- Carries a 1U heatsink's fins and clamps it to a processor; 20,000 a year.
- Datum: centre; x across, y along the air. Room 80 x 116 mm; above the top face, only |x| > 36.5 is free.
- M4 studs from below at x ±28.8, y ±48.75; each nut presses down with 325 N.
- Soldered beneath: copper plate 54 x 72 x 1.6, corners R5, 0.3 proud.
- Soldered between plate and fins: three pipes, 7.7 x 3. One is 80 long at x 0; two at x ±11 have 14 straight, then R18 through 35° outward, then 15.5 to the centres of their round ends.
- Two 2 mm pegs per stud: 5.3 outboard and 2.8 endward; 4.6 inboard and 4.6 inward. Heads 3.4 x 1.8, none protruding.
- Latch legs, 1.5 mm, at x ±21.8 beyond y ±51.5, pivoting 0.85 above the top; stop them 24° outboard.
- Beyond |x| 30, keep |y| under 55.5; front left and rear right corners cut 6 x 4.

The studs pull at the corners while the processor pushes in the middle, so the metal along both sides must stay whole. I use a 4.5 mm plate of aluminium 6063-T6 with a rib 1.9 mm wide and 3.8 mm high on each long edge. That is one extruded section, sawn, milled from both sides, and nickel plated so that solder wets it.

The pipe seats are 3.2 mm deep: 3 mm of pipe and 0.1 mm of solder on each face. That leaves 1.3 mm for the plate's recess, which puts a 1.6 mm plate 0.3 mm proud. The seats open into the recess, so pipes and plate meet directly.

The stud holes are 5 mm, with a 6.4 mm funnel beneath to find the stud. Pockets 2.2 mm deep swallow the 1.8 mm peg heads. Each end has two notches, 5 mm deep; their outboard side, at x 25, stops the latch leg at 24°. The corners step back 1.2 mm for the clips.

The part in FreeCAD (millimetres):

```python
"""Base frame. The origin is the centre of its underside; z points up."""

from math import cos, radians, sin

import FreeCAD as App
import Part
from FreeCAD import Vector

STUD_X, STUD_Y = 57.6 / 2, 97.5 / 2
STUD_HOLE = 5
STUD_FUNNEL = 6.4  # finds the stud
LENGTH, WIDTH, BASE = 113, 78, 4.5
RIB_W, RIB_TOP, RIB_R = 1.9, 8.3, 0.8
NOTCH_IN, NOTCH_OUT, NOTCH_DEPTH, NOTCH_R = 17, 25, 5, 1.7  # for the wires' legs
STEP_X, STEP, STEP_RUN = 28.1, 1.2, 0.7  # the corners are set back for the processor carrier's clips
KEY_X, KEY_Y = 6, 4  # two opposite corners are cut off for the carrier
PEG_HOLE, POCKET_D, POCKET_DEPTH = 2.15, 5, 2.2
OUTER_PEG = (5.3, -2.8)  # from the stud: outward, and toward the fins
INNER_PEG = (-4.6, 4.6)
PLATE_W = 54
PLATE_L = 72
PLATE_R = 5
PIPE_W = 7.7
PIPE_T = 3
PIPE_L = 80
PIPE_X, PIPE_MID, PIPE_R, PIPE_ANGLE, PIPE_END = 11, 14, 18, 35, 15.5  # the outer pipes curve outward
SOLDER_FILM, SOLDER_GAP = 0.1, 0.2  # above and below a pipe; beside pipes and plate
RUN_OUT, ARM_GAP = 2, 0.6  # room in a seat for a pipe's sealed tips, and beside its bent arms
SEAT_DEPTH = PIPE_T + 2 * SOLDER_FILM
RECESS = BASE - SEAT_DEPTH
CORNERS = [(1, -1), (-1, 1), (-1, -1), (1, 1)]  # signs of x and y
ORIGIN, Z_AXIS = Vector(0, 0, 0), Vector(0, 0, 1)


def at_corners(x, y):
    """The point x outward and y inward from the stud, at each of the frame's corners."""
    return [Vector(sx * (STUD_X + x), sy * (STUD_Y - y), 0) for sx, sy in CORNERS]


def frame_section(web=BASE):
    """The extruded section: a plate with a rib along each side."""
    half = [(WIDTH / 2, 0), (WIDTH / 2, RIB_TOP), (WIDTH / 2 - RIB_W, RIB_TOP), (WIDTH / 2 - RIB_W, web)]
    return half + [(-x, z) for x, z in reversed(half)]


def frame_end():
    """Corners of the front end from left to right."""
    end, back, deep = -LENGTH / 2, STEP - LENGTH / 2, NOTCH_DEPTH - LENGTH / 2
    right = [(NOTCH_IN, end), (NOTCH_IN, deep), (NOTCH_OUT, deep), (NOTCH_OUT, end),
             (STEP_X, end), (STEP_X + STEP_RUN, back)]
    key = [(-WIDTH / 2, back + KEY_Y), (KEY_X - WIDTH / 2, back)]
    return key + [(-x, y) for x, y in reversed(right)] + right + [(WIDTH / 2, back)]


def frame_outline():
    """The rear end is the front end, turned."""
    return frame_end() + [(-x, -y) for x, y in frame_end()]


def is_rounded(edge):
    """The notches' inner corners and the feet of the steps."""
    c = edge.CenterOfMass
    return abs(c.x) < STEP_X + 2 * STEP_RUN and abs(c.y) < LENGTH / 2 - STEP / 2


def upright_edges(shape):
    return [e for e in shape.Edges if e.BoundBox.ZLength > shape.BoundBox.ZLength / 2]


def extrude_polygon(points, direction):
    return Part.Face(Part.makePolygon(points + points[:1])).extrude(direction)


def extrude_curves(curves, height):
    wire = Part.Wire([curve.toShape() for curve in curves])
    return Part.Face(wire).extrude(Vector(0, 0, height))


def slot(length, width, height, angle, centre):
    """A slot of the given overall length, turned from x by the angle."""
    r = width / 2
    x = length / 2 - r
    shape = extrude_curves([
        Part.LineSegment(Vector(-x, -r, 0), Vector(x, -r, 0)),
        Part.Arc(Vector(x, -r, 0), Vector(x + r, 0, 0), Vector(x, r, 0)),
        Part.LineSegment(Vector(x, r, 0), Vector(-x, r, 0)),
        Part.Arc(Vector(-x, r, 0), Vector(-x - r, 0, 0), Vector(-x, -r, 0)),
    ], height)
    return shape.rotated(ORIGIN, Z_AXIS, angle).translated(centre)


def plate_recess():
    width, length = PLATE_W + 2 * SOLDER_GAP, PLATE_L + 2 * SOLDER_GAP
    box = Part.makeBox(width, length, RECESS, Vector(-width / 2, -length / 2, 0))
    return box.makeFillet(PLATE_R + SOLDER_GAP, upright_edges(box))


def peg_pockets():
    """Room for staking the pegs; the outer pockets run out at the frame's ends."""
    outer = [slot(2 * POCKET_D, POCKET_D, POCKET_DEPTH, 90, p)
             for p in at_corners(OUTER_PEG[0], OUTER_PEG[1] - POCKET_D / 2)]
    inner = [Part.makeCylinder(POCKET_D / 2, POCKET_DEPTH, p) for p in at_corners(*INNER_PEG)]
    return outer + inner


def straight_seat():
    """Seat of the middle pipe."""
    length = PIPE_L + 2 * RUN_OUT + 2 * SOLDER_GAP
    return slot(length, PIPE_W + 2 * SOLDER_GAP, SEAT_DEPTH, 90, Vector(0, 0, RECESS))


def bent_seat():
    """Seat of an outer pipe, lying along x, with wider stretches round the bent arms."""
    angle = radians(PIPE_ANGLE)
    side = PIPE_W / 2 + SOLDER_GAP

    def on_bend(a, inward=0):
        r = PIPE_R - inward
        return Vector(PIPE_MID / 2 + r * sin(a), PIPE_R - r * cos(a), RECESS)

    half = extrude_curves([
        Part.LineSegment(Vector(0, -side, RECESS), on_bend(0, -side)),
        Part.Arc(on_bend(0, -side), on_bend(angle / 2, -side), on_bend(angle, -side)),
        Part.LineSegment(on_bend(angle, -side), on_bend(angle, side)),
        Part.Arc(on_bend(angle, side), on_bend(angle / 2, side), on_bend(0, side)),
        Part.LineSegment(on_bend(0, side), Vector(0, side, RECESS)),
        Part.LineSegment(Vector(0, side, RECESS), Vector(0, -side, RECESS)),
    ], SEAT_DEPTH)
    reach = PIPE_END + RUN_OUT
    arm_w = PIPE_W + 2 * ARM_GAP
    centre = on_bend(angle) + Vector(reach / 2 * cos(angle), reach / 2 * sin(angle), 0)
    arm = slot(reach + arm_w, arm_w, SEAT_DEPTH, PIPE_ANGLE, centre)
    half = half.fuse(arm)
    return half.fuse(half.mirror(ORIGIN, Vector(1, 0, 0))).removeSplitter()


outline = extrude_polygon([Vector(x, y, 0) for x, y in frame_outline()], Vector(0, 0, RIB_TOP))
outline = outline.makeFillet(NOTCH_R, [e for e in upright_edges(outline) if is_rounded(e)])

right_seat = bent_seat().rotated(ORIGIN, Z_AXIS, -90).translated(Vector(PIPE_X, 0, 0))
left_seat = right_seat.rotated(ORIGIN, Z_AXIS, 180)

frame = extrude_polygon([Vector(x, -LENGTH / 2, z) for x, z in frame_section()], Vector(0, LENGTH, 0))
rib_edges = [e for e in frame.Edges
             if e.BoundBox.YLength > LENGTH / 2 and e.CenterOfMass.z > RIB_TOP - RIB_R]
frame = frame.makeFillet(RIB_R, rib_edges).common(outline)
for tool in [straight_seat(), right_seat, left_seat, plate_recess()] + peg_pockets():
    frame = frame.cut(tool)

# the holes are drilled from below
for p in at_corners(0, 0):
    frame = frame.cut(Part.makeCylinder(STUD_HOLE / 2, RIB_TOP, p))
    frame = frame.cut(Part.makeCone(STUD_FUNNEL / 2, STUD_HOLE / 2, (STUD_FUNNEL - STUD_HOLE) / 2, p))
for p in at_corners(*OUTER_PEG) + at_corners(*INNER_PEG):
    frame = frame.cut(Part.makeCylinder(PEG_HOLE / 2, RIB_TOP, p))

result = frame.removeSplitter()
Part.show(result)
```
